We need a seal between a robot wrist's gear room and its flat side cover. Both faces are machined, and the room holds grease and two gears; outside there is oil mist and water.

Take the first gear's axis as (0,0) and the second's as (108,0). The room's edge is the outline round circles of 66 and 59 radius on those centres. The cover's edge is the outline round 80 and 72. M5 screws pass at radius 73 from the first centre, at 90, 150, 210 and 270°, and at radius 65.5 from the second, at -90, -30, 30 and 90°. Nothing may hang into the room, where a gear of 55.5 radius turns at each centre. Quantity: 150 a year, plus spares.

Grease and oil call for nitrile rubber. At 150 a year a cutting die is hard to justify, so the gasket is cut from sheet by laser, which also makes spares easy.

I use the whole land, 14 mm wide round the first gear and 13 round the second. The inner edge is cut flush with the room. Rubber keeps its volume, so when the sheet is squeezed from 1 to 0.8 mm the 13 mm land spreads to 16.3. The edge then bulges inward by up to 1.6 mm, which leaves the second gear at least 1.9 of its 3.5 mm of clearance. But that rubber hangs into the room, so the gasket as drawn misses this need. Its inner edge must be cut back by 2 mm, to the outline round circles of 68 and 61 radius. The land is then 12 and 11 mm wide and bulges by at most 1.5 and 1.4, which keeps it out of the room. One closed ring has no joints to leak.

The eight screw holes are 5.5. They leave at least 3.6 mm of rubber on either side, and 1.6 on the inside once the edge is cut back, so the seal runs on unbroken both inside and outside the screws.

Between two machined faces 1 mm of thickness is enough. I allow for 0.2 mm of squeeze, which sets the cover 0.8 mm off the wrist.

The model, in build123d:

```python
"""Side gasket. The first gear's axis is y, and the brief's two coordinates are x and z; the gasket lies on the wrist's face at y = 97."""

import math
from collections import namedtuple
from build123d import *

STOCK = 3  # on cast faces that are machined
DRAFT = 1.5
LEAD_IN = 1
PITCH = {3: 0.5, 4: 0.7, 5: 0.8, 6: 1, 8: 1.25, 10: 1.5, 12: 1.75, 16: 2, 20: 2.5, 24: 3}
CLEARANCE = {3: 3.4, 4: 4.5, 5: 5.5, 6: 6.6, 8: 9, 10: 11, 12: 13.5, 16: 17.5, 20: 22}
COUNTERBORE = {4: 8, 5: 10, 6: 11, 8: 15, 10: 18, 12: 20, 16: 26, 20: 40}
AXES = {"x": Vector(1, 0, 0), "y": Vector(0, 1, 0), "z": Vector(0, 0, 1)}
CENTRE = (0, 0)


def polar(radius, angle, at=CENTRE):
    return (at[0] + radius * math.cos(math.radians(angle)), at[1] + radius * math.sin(math.radians(angle)))


def point(axis, s, spot=CENTRE):
    """s along the axis; spot holds the other two coordinates, in the order x, y, z."""
    u, v = spot
    return Vector({"x": (s, u, v), "y": (u, s, v), "z": (u, v, s)}[axis])


def along(axis, s=0, spot=CENTRE, way=1, turn=0):
    """The place of a piece whose own z lies along that axis."""
    return Plane(point(axis, s, spot), x_dir=point(axis, 0, (1, 0)), z_dir=AXES[axis] * way).location * Rot(0, 0, turn)


Cut = namedtuple("Cut", "kind axis size start end spots more", defaults=((CENTRE,), 0))
Spur = namedtuple("Spur", "module teeth start end")


def holes(axis, d, start, end, spots):
    return Cut("hole", axis, d, start, end, spots)


def taps(axis, size, start, end, spots, pitch=0):
    return Cut("tap", axis, size, start, end, spots, pitch or PITCH[size])


class Bolts(namedtuple("Bolts", "axis size length head joint spots")):
    """A set of cap screws, class 12.9, fitted with thread locker on degreased faces: their heads bear at head, and their thread begins at joint."""

    @property
    def way(self):
        return math.copysign(1, self.joint - self.head)

    @property
    def thread_end(self):
        return self.head + self.way * (self.length + 2 * PITCH[self.size])

    def at(self, centre):
        return self._replace(spots=[(u + centre[0], v + centre[1]) for u, v in self.spots])

    def turned(self, angle):
        return self._replace(spots=[polar(math.hypot(u, v), math.degrees(math.atan2(v, u)) + angle) for u, v in self.spots])

    def upright(self):
        """The same screws in a piece whose own z is their axis."""
        return self._replace(axis="z", spots=[(u, -v if self.axis == "y" else v) for u, v in self.spots])

    def through(self, past=0):
        return holes(self.axis, CLEARANCE[self.size], self.head, self.joint + self.way * past, self.spots)

    def spot_faced(self, depth=STOCK):
        return Cut("spot", self.axis, COUNTERBORE[self.size], self.head - self.way * depth, self.head, self.spots)

    def tapped(self, end=None):
        return taps(self.axis, self.size, self.joint, self.thread_end if end is None else end, self.spots)

    def threaded(self):
        """The holes of a bought part."""
        return Cut("spot", self.axis, self.size, self.joint, self.thread_end, self.spots)

    def places(self, frame):
        return [frame * along(self.axis, self.head, spot, -self.way) for spot in self.spots]

    def threads(self):
        return [{"male": False, "d": self.size, "pitch": PITCH[self.size], "from": tuple(point(self.axis, self.joint, s)), "to": tuple(point(self.axis, self.thread_end, s))} for s in self.spots]


TRANSFER_TEETH = Spur(1.5, 72, 76, 88)
SECOND = (TRANSFER_TEETH.module * TRANSFER_TEETH.teeth, 0)
HEAD_FAR = (50, 97)
FAR_CHEEK = [(0, 0, 80), (*SECOND, 72)]
FAR_ROOM = [(0, 0, 66), (*SECOND, 59)]
SIDE_COVER_BOLTS = Bolts("y", 5, 14, 102, HEAD_FAR[1], [polar(73, a) for a in (90, 150, 210, 270)] + [polar(65.5, a, SECOND) for a in (-90, -30, 30, 90)])
SIDE_GASKET = 1


def belt(axis, s, circles, inset=0.0):
    """An outline of tangents round circles (u, v, radius), counterclockwise; a negative radius is a hollow."""
    rounds = [((u, v), r - inset) for u, v, r in circles]
    normals = [math.degrees(math.atan2(b[1] - a[1], b[0] - a[0]) - math.acos((ra - rb) / math.dist(a, b))) for (a, ra), (b, rb) in zip(rounds, rounds[1:] + rounds[:1])]
    edges = []
    for k, (at, r) in enumerate(rounds):
        come, go, (next_at, next_r) = normals[k - 1], normals[k], rounds[(k + 1) % len(rounds)]
        sweep = (go - come) % 360 - (360 if r < 0 else 0)
        edges.append(Edge.make_three_point_arc(*(point(axis, s, polar(r, come + sweep * f, at)) for f in (0, 0.5, 1))))
        edges.append(Edge.make_line(point(axis, s, polar(r, go, at)), point(axis, s, polar(next_r, go, next_at))))
    return Wire(edges)


def corners(low, high, r):
    return [(low[0] + r, low[1] + r, r), (high[0] - r, low[1] + r, r), (high[0] - r, high[1] - r, r), (low[0] + r, high[1] - r, r)]


def pad(axis, circles, start, end, edge=0, draft=DRAFT):
    """An outline drawn from start to end with draft, and rounded there."""
    inset = min(abs(end - start) * math.tan(math.radians(draft)), min(r for *_, r in circles if r > 0) - edge - 1)
    if inset > 0:
        body = Solid.make_loft([belt(axis, start, circles), belt(axis, end, circles, inset)], ruled=True)
    else:
        body = Solid.extrude(Face(belt(axis, start, circles)), AXES[axis] * (end - start))
    return body.fillet(edge, [e for e in body.edges() if all(abs((e @ f).dot(AXES[axis]) - end) < 1e-3 for f in (0, 0.5, 1))]) if edge else body


def half_section(points):
    """A face in the plane xz through (radius, z), or (radius, z, fillet)."""
    outline = Face(Wire.make_polygon([(p[0], 0, p[1]) for p in points]))
    for r, z, radius in (p for p in points if len(p) == 3):
        outline = outline.fillet_2d(radius, [min(outline.vertices(), key=lambda v: (Vector(v) - Vector(r, 0, z)).length)])
    return outline


def spun(axis, points, at=CENTRE):
    return Solid.revolve(half_section(points), 360, Axis.Z).moved(along(axis, 0, at))


def drilled_past(cut):
    """How much deeper than its thread or reamed length a blind hole is drilled."""
    return {"tap": 3 * cut.more, "ream": 0.6}.get(cut.kind, 0)


def cutters(cut):
    """What one machined feature takes away."""
    way, r = math.copysign(1, cut.end - cut.start), cut.size / 2
    start, end = cut.start, cut.end
    if cut.kind == "flat":
        return [pad(cut.axis, corners(*cut.spots, cut.size), start - way, end, draft=0)]
    if cut.kind == "shoulder":
        return [pad(cut.axis, [(u, v, island + cut.size) for u, v, island in cut.spots], start - way, end, draft=0).cut(pad(cut.axis, cut.spots, start - 2 * way, end + way, draft=0))]
    if cut.kind == "face" and cut.more:
        inner = cut.more / 2
        outline = [(inner - LEAD_IN, start - way), (r, start - way), (r, end), (inner, end), (inner, start + way * LEAD_IN), (inner - LEAD_IN, start)]
    elif cut.kind in ("seat", "lead"):
        floor = [(r, end), (0, end)] if cut.kind == "seat" else [(0, start + way * LEAD_IN)]
        outline = [(0, start - way), (r + LEAD_IN, start - way), (r + LEAD_IN, start), (r, start + way * LEAD_IN), *floor]
    elif cut.kind in ("tap", "ream", "blind"):
        core, deep = r - cut.more / 2, end + way * drilled_past(cut)
        outline = [(0, start - way), (r, start - way), *([(r, end), (core, end)] if cut.more else []), (core, deep), (0, deep + way * 0.6 * core)]
    elif cut.kind in ("back", "groove"):
        outline = [(cut.more / 2, start), (r, start), (r, end), (cut.more / 2, end)]
    else:
        end += way * (cut.kind in ("hole", "tooling"))
        outline = [(0, start - way), (r, start - way), (r, end), (0, end)]
    return [spun(cut.axis, outline, spot) for spot in cut.spots]


def machine(*cuts):
    """Takes the features out of the piece that is being built: faces and seats first, then all the holes."""
    milled = ("flat", "shoulder", "face", "seat", "lead", "back", "groove")
    for cut in (c for c in cuts if c.kind in milled):
        add(cutters(cut), mode=Mode.SUBTRACT)
    for kinds in (("spot",), ("hole", "tap", "ream", "tooling"), ("blind",)):
        if tools := [tool for c in cuts if c.kind in kinds for tool in cutters(c)]:
            add(tools, mode=Mode.SUBTRACT)


with BuildPart() as gasket:
    add(pad("y", FAR_CHEEK, HEAD_FAR[1], HEAD_FAR[1] + SIDE_GASKET, draft=0))
    add(pad("y", FAR_ROOM, HEAD_FAR[1], HEAD_FAR[1] + SIDE_GASKET, draft=0), mode=Mode.SUBTRACT)
    machine(SIDE_COVER_BOLTS.through())

result = gasket.part
```
